Wire 0.6 mm thick is wound hard round each stator tooth of a servo motor, and this piece, one on each end of the tooth, guides and insulates it where it turns. Heights count from the end of the iron and radii from the motor's axis: the tooth is 5.3 mm wide between radii 16 and 21.2 mm, the 0.2 mm slot liners on its flanks stand 0.5 mm past the iron, the iron has two 1.2 mm holes at radius 22.9 mm, 1.5 mm either side of the centreline, the coil piles up to 4.4 mm at the inner end and 6.1 mm at the outer, and the 15 mm radius bore stays free. A circuit board 1.6 mm thick rests 7 mm up, with a 2.4 mm wide notch to be located at radius 21.7 mm, and the coil's two ends rise to it there, 3 mm either side; windings peak near 151 °C, and 360,000 are needed a year.

This shape has a saddle, two cheeks, pegs and slots in one small piece, so it is moulded. PBT-GF30 V0 is stiff enough for winding tension and flame-retardant.

The saddle is 1.5 mm thick and as wide as the tooth, with R1 edges so that the wire bends without a kink. The inner cheek is 4.5 mm high and the outer one 7 mm, each higher than the coil beside it. The inner cheek starts at radius 15.1 mm, clear of the bore.

The outer cheek is also the board's support. A tab 2.2 mm wide stands on it and enters the notch with 0.1 mm a side. Two slots, 1.1 mm wide at their foot, let the wire ends through and hold them under the board's holes.

Two 1.15 mm pegs, 2 mm long, keep the cap from shifting or turning until it is wound over. They have 0.05 mm of play in their holes and don't grip, so the winding jig must hold the cap down on the iron. The mould parts at the face on the iron, and the cheeks have 0.6° of draft.

CAD program (OpenSCAD, mm):

```openscad
// End cap.

$fn = 96;

STATOR_BORE = 30;
TOOTH_W = 5.3;
YOKE_AT = 21.2;
SHOE_AT = 16;
PEG_D = 1.15;
PEG_L = 2;
PEG_PLACES = [[22.9, -1.5], [22.9, 1.5]];
PEG_CHAMFER = 0.2;
CAP_T = 1.5;
CAP_ROUND = 1;
CAP_FOOT_END = 23.6;
CAP_INNER_W = 8.4;
CAP_INNER_H = 4.5;
CAP_INNER_T = 3;
CAP_OUTER_W = 12;
CAP_OUTER_H = 7;
CAP_WALL = 1;
CAP_TAPER = 0.6;
CAP_SLOT_W = 1.1;  // at the slot's wide upper end
CAP_SLOT_TAPER = 1;
CAP_TAB_W = 2.2;
WIRE_D = 0.6;  // 0.674 over its enamel; 37 turns lie in layers of 7, 6, 7, 6, 7 and 4, and the slot has room for 39
TAIL_Y = 3;
TAIL_H = 4.6;
BOARD_T = 1.6;
eps = 0.01;

function slope(length, angle) = length * tan(angle);

// Stands on the x axis; each side leans inwards by the angle
module trapezoid(w, h, angle) {
    top = w / 2 - slope(h, angle);
    polygon([[-w / 2, 0], [w / 2, 0], [top, h], [-top, h]]);
}

// Extrudes a profile of y and z along x
module along_x(x, length) {
    translate([x, 0, 0])
        rotate([90, 0, 90])
            linear_extrude(length)
                children();
}

// Wall across x with drafted faces, its outline given in y and z
module drafted_wall(x, t, w, h) {
    intersection() {
        along_x(x - eps, t + 2 * eps)
            children();
        translate([x + t / 2, 0, 0])
            rotate([90, 0, 0])
                linear_extrude(w + 2, center = true)
                    trapezoid(t, h, CAP_TAPER);
    }
}

module saddle() {
    along_x(SHOE_AT - 0.2, YOKE_AT - SHOE_AT + 0.4)
        intersection() {
            offset(r = CAP_ROUND)
                offset(delta = -CAP_ROUND)
                    square([TOOTH_W, 2 * CAP_T], center = true);
            translate([-TOOTH_W, 0])
                square([2 * TOOTH_W, 2 * CAP_T]);
        }
}

module peg() {
    translate([0, 0, -PEG_L])
        rotate_extrude()
            polygon([
                [0, 0],
                [PEG_D / 2 - PEG_CHAMFER, 0],
                [PEG_D / 2, PEG_CHAMFER],
                [PEG_D / 2, PEG_L + eps],
                [0, PEG_L + eps]
            ]);
}

module foot() {
    length = CAP_FOOT_END - YOKE_AT - CAP_WALL / 2;
    translate([CAP_FOOT_END - length, -TOOTH_W / 2, 0])
        cube([length, TOOTH_W, CAP_WALL]);
    for (p = PEG_PLACES)
        translate(p)
            peg();
}

module inner_cheek() {
    r = STATOR_BORE / 2 + 0.1;
    difference() {
        drafted_wall(SHOE_AT - CAP_INNER_T, CAP_INNER_T, CAP_INNER_W, CAP_INNER_H)
            trapezoid(CAP_INNER_W, CAP_INNER_H, CAP_TAPER);
        translate([0, 0, -eps])
            cylinder(
                h = CAP_INNER_H + 2 * eps,
                r1 = r - slope(eps, CAP_TAPER),
                r2 = r + slope(CAP_INNER_H + eps, CAP_TAPER),
                $fn = 360
            );
    }
}

module outer_cheek() {
    slot_foot_w = CAP_SLOT_W - 2 * slope(CAP_OUTER_H, CAP_SLOT_TAPER);
    drafted_wall(YOKE_AT, CAP_WALL, CAP_OUTER_W, CAP_OUTER_H + BOARD_T) {
        union() {
            // Slots for the coil's ends, and the tab that locates the board
            difference() {
                trapezoid(CAP_OUTER_W, CAP_OUTER_H, CAP_TAPER);
                for (y = [-TAIL_Y, TAIL_Y])
                    translate([y, TAIL_H - WIRE_D])
                        trapezoid(slot_foot_w, CAP_OUTER_H, -CAP_SLOT_TAPER);
            }
            translate([0, CAP_OUTER_H])
                trapezoid(CAP_TAB_W, BOARD_T, CAP_TAPER);
        }
    }
}

module end_cap() {
    // Saddle for the coil, between the liners' ends
    saddle();
    // Foot on the yoke, with its two pegs
    foot();
    // Cheeks
    inner_cheek();
    outer_cheek();
}

end_cap();
```
